- Needed: 200 a year, to hold the depth camera in a robot's tilting head.
- Datum: middle of the tilt axis; x sideways, y back, z up, mm.
- Camera: 124 wide, 29 high, 135 g. Its back face stands at y −40.2, centred on z 85, with M4 threads at x ±47.5. A cable leaves the middle of that face.
- Head floor: top face at z 28, 3 thick. Four M4 × 12 screws at x ±58, y ±18 pass through it into the neck's cheeks.
- Between x −50 and 50 the neck sweeps a radius of 41 about the axis while the head tilts.
- Indoors, enclosed; the head tilts from 20° back to 45° forward, at up to 90°/s.

The camera stands upright ahead of the neck, while its fixings lie flat on either side of it. One sheet with two bends joins them: 2 mm 5052-H32, which bends well at an inside radius of 2 mm.

The first bend would lie about 38 mm from the tilt axis, inside the neck's 41 mm sweep. The sheet is therefore cut away over 105 mm of width up to z 50, and stands astride the neck on two feet 11.5 mm wide. Above the gap the full 128 mm width backs the camera.

The feet are the weak place, most of all with the head 45° forward. The camera's centre lies 36 mm ahead of the front screws and 56 mm above the feet, so its 1.3 N then has a lever of (36 + 56) × 0.707 = 65 mm about these screws. At their holes 7 mm of width is left: 1.3 × 65 / 2 / (7 × 2² / 6) = 9 MPa.

A 16 mm hole at the camera's centre passes the cable. The same four screws clamp bracket and head floor to the cheeks, with 7 mm of thread.

The model, in OpenSCAD:

```openscad
// Camera bracket.

$fn = 96;
eps = 0.01;

CLEARANCE = 4.5;  // M4

NECK_CHEEK_X = 54;
NECK_CHEEK_T = 8;
CHIN = [25, 80, 54, 44, 20];
JAW = [64, 116, 72, 70, 30];
HEAD_FLOOR = 3;
VISOR_T = 2;
CAMERA = [124, 27, 29];
CAMERA_Y = VISOR_T + 0.8 - JAW[3];
CAMERA_Z = 85;

// the camera's bracket stands astride the neck
MOUNT_W = 128;
MOUNT_T = 2;
MOUNT_GAP = 105;
MOUNT_GAP_Z = 50;
MOUNT_PORT = 16;
MOUNT_Y = CAMERA_Y + CAMERA[1] + MOUNT_T / 2;
MOUNT_Z = CHIN[0] + HEAD_FLOOR + MOUNT_T / 2;
MOUNT_LINE = [[26, MOUNT_Z], [-26, MOUNT_Z], [MOUNT_Y, 44], [MOUNT_Y, 99]];

HEAD_SCREW_LENGTH = 12;
HEAD_SCREWS = [for (i = [-1, 1], k = [-1, 1])
    [i * (2 * NECK_CHEEK_X + NECK_CHEEK_T) / 2, k * 36 / 2, MOUNT_Z + MOUNT_T / 2]];
CAMERA_SCREW_LENGTH = 8;
CAMERA_SCREWS = [for (x = [-47.5, 47.5]) [x, MOUNT_Y + MOUNT_T / 2, CAMERA_Z]];


// Clearance hole down from the seat of a screw's head.
module clearance_hole(length) {
    translate([0, 0, -length])
        cylinder(d = CLEARANCE, h = length + eps);
}

// Section of a sheet of thickness t along a centre line that runs in along x,
// bends up and leaves along y, with bends of that inside radius.
module bent(line, t, radius) {
    first = line[0];
    last = line[len(line) - 1];
    run = 10;  // the sheet runs on past both ends, then is trimmed to length

    module core()
        offset(delta = -radius - t / 2)
            polygon([
                [first.x + run, first.y],
                for (i = [1 : len(line) - 2]) line[i],
                [last.x, last.y + run],
                [first.x + run, last.y + run]
            ]);

    intersection() {
        difference() {
            offset(r = radius + t) core();
            offset(r = radius) core();
        }
        translate([last.x - t, first.y - t])
            square([first.x - last.x + t, last.y - first.y + t]);
    }
}

difference() {
    rotate([90, 0, 90])
        linear_extrude(MOUNT_W, center = true)
            bent(MOUNT_LINE, MOUNT_T, MOUNT_T);

    translate([-MOUNT_GAP / 2, -50, 0])
        cube([MOUNT_GAP, 100, MOUNT_GAP_Z]);

    translate([0, -50, CAMERA_Z])
        rotate([-90, 0, 0])
            cylinder(d = MOUNT_PORT, h = 50);

    for (p = HEAD_SCREWS)
        translate(p)
            clearance_hole(HEAD_SCREW_LENGTH);

    for (p = CAMERA_SCREWS)
        translate(p)
            rotate([-90, 0, 0])
                clearance_hole(CAMERA_SCREW_LENGTH);
}
```
